Inside a prosthetic wrist drive, the pinion needs a second bearing, and a lock solenoid needs a firm seat. One plate shall do both.

Datum: the wrist shaft's axis, x toward the pinion, depth measured back from a step in the housing. From that step back, the housing is bored 33 mm, with a 12 mm bore beside it at x 12.5.

The plate goes in from behind, over the shaft's gear, 17.5 mm across, whose teeth start at depth 3.9. The pinion's 3 mm journal runs at x 12.5 in a flanged bush: 4.5 mm seat, 2.4 long, flange 0.5 thick on the rear side. The pinion's teeth start at depth 3.5.

The solenoid's nose, 4.5 mm across and 4.2 long, points forward at radius 12.5, 150° from x. A rotating disc lies 1.75 mm in front of the step. The lock pin pushes sideways with 240 N, the pinion with 146 N. The plate is glued into the housing, and the solenoid into the plate. Fifty a year.

Thickness is the tight dimension. The solenoid's nose must end short of the disc, so the plate needs more than 4.2 − 1.75 = 2.45 mm. The bush's flange must clear the pinion's teeth, so it needs less than 3.5 − 0.5 = 3.0 mm. I take 2.8 mm, which leaves 0.35 mm at the disc and 0.2 mm at the pinion.

The outline is a disc with an ear, each 0.06 mm smaller than its bore. The ear keeps the plate from turning under the lock's 240 N at 12.5 mm, which is 3 N m. Both inner corners are relieved with a 2.1 mm radius, so that the housing's sharp edges don't hold the plate off.

The 18.2 mm middle hole passes over the gear with 0.35 mm a side. The nose's hole then keeps 1.1 mm of metal toward it and 1.7 mm toward the rim. All of this is flat work, so it is milled from 6061-T6.

CAD program (build123d, mm):

```python
"""Outboard plate. z points forward: the rear face is at z = 0, and the front face, at z = 2.8, lies against the housing's step."""

import math
from build123d import *

GEAR_ROOM = 33
PINION_ROOM = 12
OUTBOARD_BORE, OUTBOARD_T, OUTBOARD_PLAY, OUTBOARD_RELIEF = 18.2, 2.8, 0.06, 2.1  # the plate that bears the pinion's far end passes over the shaft's gear
MODULE = 0.5
SHAFT_TEETH = 33
PINION_TEETH = 17
ROTATOR_CENTRES = MODULE * (SHAFT_TEETH + PINION_TEETH) / 2
LOCK_R = 12.5
LOCK_TURN = 150
SOLENOID_NOSE = (4.5, 4.2)
RUN = 0.03
BUSH_D = 4.5


def sin(degrees):
    return math.sin(math.radians(degrees))


def cos(degrees):
    return math.cos(math.radians(degrees))


def ring_of(radius, count, start=0):
    return [(radius * cos(start + 360 * k / count), radius * sin(start + 360 * k / count)) for k in range(count)]


LOCK_AT = ring_of(LOCK_R, 1, LOCK_TURN)[0]


def outboard_outline():
    """A disc for the gear room, keyed by an ear in the pinion's room; the corners between them are relieved."""
    disc, ear = (GEAR_ROOM - OUTBOARD_PLAY) / 2, (PINION_ROOM - OUTBOARD_PLAY) / 2
    x = (ROTATOR_CENTRES ** 2 + disc ** 2 - ear ** 2) / (2 * ROTATOR_CENTRES)
    with BuildSketch() as outline:
        Circle(disc)
        with Locations((ROTATOR_CENTRES, 0)):
            Circle(ear)
        with Locations(*[(x, side * math.sqrt(disc ** 2 - x ** 2)) for side in (1, -1)]):
            Circle(OUTBOARD_RELIEF, mode=Mode.SUBTRACT)
    return outline.sketch


outline = outboard_outline()
with BuildPart() as plate:
    extrude(outline, OUTBOARD_T)
    Hole(OUTBOARD_BORE / 2)
    with Locations(LOCK_AT):
        Hole((SOLENOID_NOSE[0] + RUN) / 2)
    with Locations((ROTATOR_CENTRES, 0, 0)):
        Hole(BUSH_D / 2)

result = plate.part
```
